- Stiffens the nose of a street sweeper, a formed 3 mm ABS shell about 0.6 m high, and links it to the frame 530 mm above the ground.
- Datum: x forward from the front faces of two upright 30 mm posts, y from the centre line. The posts span y = ±295 to ±325.
- Shell's inner face at this height: about x = 264 on the centre line, curving back to about y = ±378 at x = 140.
- Two plastic tabs, screwed to the posts' outer faces, run forward to x = 140 with their inner faces at y = ±325. They hold this part.
- Keep clear of lift actuators and their brackets at x = 48 to 128, y = ±226 to ±270, and of cables rising at x = 155, y = ±155 to ±177.
- Load: a 150 N push on the nose.
- The nose comes off forward for service.
- 200 a year.

A flat rib across the shell holds its curve and carries a push in its own plane, where even 6 mm sheet is stiff. ABS matches the shell, so both expand alike and one adhesive suits them. The outer edge follows the shell's inside with 0.15 mm left for glue at the upper face. The edge is cut square while the shell leans back, so on the centre line the gap opens to about 0.7 mm at the lower face, and the glue must fill it.

The body of the rib keeps ahead of x = 140, in front of the actuators. In the middle, where the cables rise, it is cut back to x = 180, which leaves about 84 mm of depth behind the shell on the centre line.

Two narrow ears reach back outside the actuators to within 2 mm of the posts. Their outer edges give the tabs a long bond line. Nothing hooks behind a post, so the nose pulls straight off once its screws are out.

The piece is routed from sheet. A bent metal bracket would have to match the shell's double curve, while here a tool path does it. A 6 mm cutter leaves a 3 mm radius in an inside corner, though, which would hold a tab's square end about 2 mm off. So the two corners where the tabs end, at x = 140 and y = ±325, each have a 6 mm relief hole centred on them, sunk with the same cutter.

CAD program (build123d, mm):

```python
"""Lower nose rib, drawn flat about y = 0 with its upper face at y = -3: x = 760 at the front faces of the posts, z = 0 on the centre line."""

import functools
import math
from build123d import *

WALL = 3
BOND = 0.15
RIB = 6
PLAN = [(1038, 0), (1034, 100), (1024, 200), (1003, 285), (960, 350), (900, 383), (840, 398), (740, 412), (550, 424), (300, 428),
        (0, 426), (-190, 419), (-285, 407), (-340, 370), (-360, 300), (-366, 150), (-367, 0)]  # half of the outline at the belt line
LEAN_X = 300  # leaning sections turn about this x
HULL_ROWS = [(400, 0, -367, 1039, 428), (560, 0, -367, 1025, 429), (720, 0, -366, 1008, 425), (880, 0, -364, 988, 416), (1050, 0, -361, 963, 399), (1230, 0, -356, 932, 373)]
RAIL_Y = 310
POST = 30
POST_X = (-275, 245, 745)
POST_IN, POST_OUT = RAIL_Y - POST / 2, RAIL_Y + POST / 2
NOSE_RIB_X = 900
NOSE_RIB_ZS = (530, 910)
CUTTER = 6  # diameter of the router's cutter
UP, DOWN, FRONT, BACK, LEFT, RIGHT = (Vector(v) for v in ((0, 0, 1), (0, 0, -1), (1, 0, 0), (-1, 0, 0), (0, 1, 0), (0, -1, 0)))


def whole(plan):
    """Both halves of a plan, from the tail round to the tail."""
    return [(x, -y) for x, y in plan[:0:-1]] + plan


def ring(plan, z, lean, tail, nose, half):
    """The points of one section: the plan, stretched from tail to nose and to its half width, leaning nose down."""
    x0, x1, y1 = plan[-1][0], plan[0][0], max(y for _, y in plan)
    spots = [(tail + (x - x0) * (nose - tail) / (x1 - x0), y * half / y1) for x, y in whole(plan)]
    return [Vector(x, y, z + (LEAN_X - x) * math.tan(math.radians(lean))) for x, y in spots]


def skin(plan, rows, wall, crowned):
    """A smooth solid through the rows; with a wall, the room inside it, open below and (unless crowned) above."""
    knots = [0]
    for a, b in zip(whole(plan), whole(plan)[1:]):
        knots.append(knots[-1] + math.dist(a, b))
    rings = [ring(plan, *row) for row in rows]
    lofted = lambda: Solid.make_loft([Wire([Edge.make_spline(r, [RIGHT * (r[1] - r[0]).length / knots[1]] * 2, False, knots, False)]) for r in rings])
    if wall:
        flank = lofted().faces().filter_by(GeomType.BSPLINE)[0]
        rings = [[p - flank.normal_at(p) * wall for p in r] for r in rings]
        for k, rise in ((0, -2), (-1, -wall if crowned else 2)):
            z, lean = rows[k][:2]
            rings[k] = [Vector(p.X, p.Y, z + rise + (LEAN_X - p.X) * math.tan(math.radians(lean))) for p in rings[k]]
    return lofted()


@functools.cache
def hull(wall=0):
    return skin(PLAN, HULL_ROWS, wall, False)


def outline(corners):
    """A polygon of corners (u, v), or (u, v, radius) where one is rounded."""
    turns_left = sum(a[0] * b[1] - a[1] * b[0] for a, b in zip(corners, [*corners[1:], corners[0]])) > 0
    with BuildSketch() as sketch:
        Polygon(*[c[:2] for c in corners[::1 if turns_left else -1]], align=None)
        for c in corners:
            if len(c) > 2 and c[2]:
                fillet(sketch.vertices().sort_by_distance((c[0], c[1], 0))[0], c[2])
    return sketch.sketch


def rib(body, place, shape, t=RIB, tight=-1, mode=Mode.ADD):
    """A flat rib, trimmed to the inside of an outer body; tight is the side of it (its own y) on which that room is smaller."""
    room = Plane(place).to_local_coords(body(WALL + BOND))
    face = (Plane.XZ.offset(-tight * t / 2) * (outline(shape) if isinstance(shape, list) else shape)) & room
    return extrude(face.faces(), t, dir=RIGHT * tight, mode=mode)


def level(z):
    """Where a plate lies whose sketch is the plan (x, y)."""
    return Location((0, 0, z), (-90, 0, 0))


z = NOSE_RIB_ZS[0]

x, post = NOSE_RIB_X, POST_X[2] + POST / 2 + 2
half = [(1100, 450), (x, 450), (x, POST_OUT - BOND), (post, POST_OUT - BOND), (post, POST_IN + 4, 4), (x, POST_IN - 10, 8), (x, 232), (x + 40, 192, 20)]
with BuildPart() as part:
    rib(hull, level(z), half + [(u, -v, *r) for u, v, *r in half[::-1]])
    with Locations(*[Plane.XZ * Pos(x, s * (POST_OUT - BOND)) for s in (1, -1)]):  # reliefs, so that the tabs' square ends seat
        Cylinder(CUTTER / 2, 2 * RIB, mode=Mode.SUBTRACT)

result = part.part
```
